In a cleaning robot, air leaves the dirt bin through an upright filter window and must reach a fan that draws from below. This part leads it there. Datum: the plane on which the bin's gasket rests, the centre line, the floor.

1. The gasket is a foam frame 112 x 40 mm, 4 mm thick, with webs of 4.5 mm, centred 35.3 mm up. The bin slides down across it and must not drag it off.
2. The gasket end stands in an opening 116 mm wide.
3. The fan's inlet, 24 mm across, faces down 32 mm above the floor, 49.4 mm behind the datum. A foam ring, 38 mm outside, 28 mm inside and 3 mm thick, seals it. The fan's casing begins 12.4 mm behind the datum.
4. Two posts for screws, tops 17 mm up, stand 31 mm either side and 21.4 mm back. A rib 28 mm wide, its top 17.6 mm up, carries the duct's rear end 64 mm back.
5. Suction is 1.4 kPa; leaks cost suction.
6. 60,000 a year.

Joints leak, so I want the duct in one piece. That works if its whole inside can be drawn out through the mouth, with a single slide for the hole under the fan. ABS, 1.5 mm thick, is ample at 1.4 kPa.

The mouth is a shallow box, 104 x 31 mm and 10 mm deep, that collects air over the filter's whole width. Behind it only a flat channel fits under the fan. It is 49 mm wide and about 10 mm high inside; where the fan's hole begins it still has 470 mm², against 452 mm² in the fan's inlet.

Round the mouth, a rim 1.6 mm high encloses the gasket, and a second rim lies inside its upper edge, so the sliding bin cannot push the foam down into the opening. The hole under the fan is 28 mm, matching the ring. The two screw feet have slots open to the rear, which the mould forms without further slides.

The model, in FreeCAD:

```python
"""Fan duct. Built along its mouth's axis: z rearward, y up."""

import math
import FreeCAD as App
import Part
from FreeCAD import Vector

SIDES = (1, -1)
DRAFT = 0.6
WALL, THIN = 2, 1.5
CLEAR = 2.4
FAN_Y = -96
FAN_BASE = 32
FAN_INLET = 24
DUCT_Y, DUCT_Z, DUCT_SCREW = -46.6, 17, (31, -68)
DUCT_MOUTH_Z, SEAL_RIM_W, SEAL_RIM_H = 35.3, 1.2, 1.6  # the filter seal lies between rims


def lean(height, angle=DRAFT):
    return abs(height) * math.tan(math.radians(angle))


def rect(x0, x1, y0, y1, radius=0, z=0):
    if not radius:
        return Part.makePolygon([Vector(x0, y0, z), Vector(x1, y0, z), Vector(x1, y1, z), Vector(x0, y1, z), Vector(x0, y0, z)])
    r, up = radius, Vector(0, 0, 1)
    return Part.Wire([
        Part.makeLine(Vector(x0 + r, y0, z), Vector(x1 - r, y0, z)),
        Part.makeCircle(r, Vector(x1 - r, y0 + r, z), up, 270, 360),
        Part.makeLine(Vector(x1, y0 + r, z), Vector(x1, y1 - r, z)),
        Part.makeCircle(r, Vector(x1 - r, y1 - r, z), up, 0, 90),
        Part.makeLine(Vector(x1 - r, y1, z), Vector(x0 + r, y1, z)),
        Part.makeCircle(r, Vector(x0 + r, y1 - r, z), up, 90, 180),
        Part.makeLine(Vector(x0, y1 - r, z), Vector(x0, y0 + r, z)),
        Part.makeCircle(r, Vector(x0 + r, y0 + r, z), up, 180, 270),
    ])


def rise(x0, x1, y0, y1, z0, z1, radius=0):
    """Extrudes a rectangle from z0 to z1, narrowing by the draft."""
    x0, x1 = sorted((x0, x1))
    t = lean(z1 - z0)
    base = rect(x0, x1, y0, y1, radius, z0)
    top = rect(x0 + t, x1 - t, y0 + t, y1 - t, radius - t if radius else 0, z1)
    return Part.makeLoft([base, top], True, True)


def flat(wire, z0, z1):
    return Part.Face(wire).translated(Vector(0, 0, z0)).extrude(Vector(0, 0, z1 - z0))


def screw_slot(x, y, z, width, length, depth):
    """A slot along y, round at its low end z and open at the top."""
    r = width / 2
    low_left, low_right = Vector(x - r, y, z), Vector(x + r, y, z)
    end = Part.Arc(low_left, Vector(x, y, z - r), low_right).toShape()
    sides = Part.makePolygon([low_right, Vector(x + r, y, z + length), Vector(x - r, y, z + length), low_left])
    return Part.Face(Part.Wire([end] + sides.Edges)).extrude(Vector(0, depth, 0))


SHEETS = {  # length, width, thickness and, for a frame, its web
    "filter seal": (112, 40, 4, 4.5)}  # the brief's gasket: soft polyurethane foam, 4 kPa at a quarter's squeeze


def duct_hole(reach=35):
    start = FAN_BASE - 4.5
    return Part.makeCylinder((FAN_INLET + 4) / 2, reach - start, Vector(0, start, DUCT_Y - FAN_Y), Vector(0, 1, 0))


def seat(grow):
    return rect(-length / 2 - grow, length / 2 + grow, DUCT_MOUTH_Z - height / 2 - grow, DUCT_MOUTH_Z + height / 2 + grow, 1.5 + grow)


x, deep = DUCT_SCREW[0], DUCT_Y - DUCT_SCREW[1]
length, height, _, web = SHEETS["filter seal"]
roof = DUCT_MOUTH_Z + height / 2 - web - 0.1 - SEAL_RIM_W

duct = flat(seat(0.1 + SEAL_RIM_W), -SEAL_RIM_H, THIN)
rim = flat(rect(-50, 50, roof, roof + SEAL_RIM_W), -SEAL_RIM_H, 0)
duct = duct.cut(flat(seat(0.1), -SEAL_RIM_H, 0).cut(rim))

duct = duct.fuse(rise(-53.5, 53.5, DUCT_Z, roof + THIN, THIN, 11.5, 3)).removeSplitter()
duct = duct.fuse(rise(-26, 26, DUCT_Z + 0.1, FAN_BASE - 1.5, 11, 70, 3)).removeSplitter()
for side in SIDES:
    duct = duct.fuse(rise(side * 25, side * (x + 4), DUCT_Z - 0.2, DUCT_Z + WALL + 0.3, THIN, deep + 4)).removeSplitter()
for side in SIDES:
    duct = duct.cut(screw_slot(side * x, DUCT_Z - 1, deep, CLEAR, 9, 5))

duct = duct.cut(rise(-52, 52, DUCT_Z + THIN, roof, 0, 10, THIN))
duct = duct.cut(rise(-24.5, 24.5, DUCT_Z + 0.2 + THIN, FAN_BASE - 1.5 - THIN, 10, 70 - THIN, THIN))
duct = duct.cut(duct_hole())

result = duct.removeSplitter()
Part.show(result)
```
